Top panel of a wooden case's lid. A clear bent pane lies under it and runs on down behind the front wall, so that a watch can be seen from above and in front. Datum: centre of the top surface; mm.

- Walls: 180 x 180 outside, upper edges 4.5 down, upright corners rounded to 4. The back is 12 thick, the others 9.
- Pane: 3 thick, 132 wide, inner face 9 down, reaching from the front to 67 behind centre. It is bedded in silicone, which needs about 3 round its edge.
- The front wall's opening is 122 wide and must run on into this panel.
- Felt will lie flat across the underside and the pane's edge.
- Glued to all four walls, which must be held square while the glue sets.
- Cherry outside, edges soft to the hand.
- 10,000 a year.

One routed panel of 9 mm veneered MDF does three jobs: it covers the walls, squares them and seats the pane. The upper 4.5 mm spans the full 180 mm and hides the walls' edges. The lower 4.5 mm is a step, 161.8 by 158.8 mm, that drops between the walls with 0.1 mm for glue and holds them square.

The opening is 122 mm wide and starts 62 mm behind centre, so the wood laps the pane by 5 mm. It runs out through the front edge, which leaves an arm 29 mm wide on each side; the front wall ties their ends.

Under the opening's edge a rebate 3 mm deep and 8 mm wide takes the pane, its lap and 3 mm of silicone. The pane ends flush for the felt, under 6 mm of wood. Outer edges are rounded to 4 mm, and the opening's inside corners to 3 mm for the cutter.

A 4 mm round cuts through the veneer, which is about 0.6 mm thick, and in plain veneered board would bare the MDF; the opening's 6 mm high walls would show MDF too. So solid cherry strips 10 mm wide go through the board's full thickness before it is veneered, along the outer edges and centred on the opening's outline, and the cutter bares only cherry. Round the opening, 5 mm of the strip's width is left.

The opening's upper edge would be sharp to the hand, so it is rounded to 1 mm. This round runs on over the front edge and down to the front wall. That wall's designer is asked for the same strips and the same 1 mm round along its opening.

CAD program (FreeCAD, mm):

```python
"""Lid top."""

import FreeCAD as App
import Part
from FreeCAD import Vector

SIZE = 180
ROUND = 4  # cuts through the veneer into solid cherry strips, 10 wide
WALL = 9
BACK = 12  # takes the hinge screws
LIP = 4.5  # what a rebate leaves standing
FIT = 0.1  # glue line
OPENING = 122
OPENING_BACK = 62
OPENING_ROUND = 1  # upper edge; the front wall's opening needs the same
CORNER = 3
PANE, PANE_LAP, PANE_ROOM = 3, 5, 3  # thickness, and lap and room behind the wood
HALF = SIZE / 2
INNER = SIZE / 2 - WALL
PANE_SEAT = PANE_LAP + PANE_ROOM


def window_notch(more, height):
    """The window's opening, or its rebate, running out of the panel's front."""
    width = OPENING + 2 * more
    notch = Part.makeBox(width, SIZE + more, height, Vector(-width / 2, OPENING_BACK - SIZE, -WALL))
    upright = [e for e in notch.Edges if e.BoundBox.ZLength > height / 2]
    return notch.makeFillet(CORNER, upright)


inner = Part.makeBox(
    2 * (INNER - FIT), HALF - BACK + INNER - 2 * FIT, WALL - LIP, Vector(FIT - INNER, FIT - INNER, -WALL)
)

top = Part.makeBox(SIZE, SIZE, LIP, Vector(-HALF, -HALF, -LIP))
top = top.makeFillet(ROUND, [e for e in top.Edges if e.BoundBox.ZMax > -LIP / 2])  # all but the lower edges
top = top.fuse(inner)
top = top.cut(window_notch(0, WALL))
top = top.cut(window_notch(PANE_SEAT, PANE)).removeSplitter()

back_edge = min(top.Edges, key=lambda e: e.CenterOfMass.distanceToPoint(Vector(0, OPENING_BACK, 0)))
top = top.makeFillet(OPENING_ROUND, [back_edge])  # the round follows the tangent edges to the front wall

result = top
Part.show(result)
```
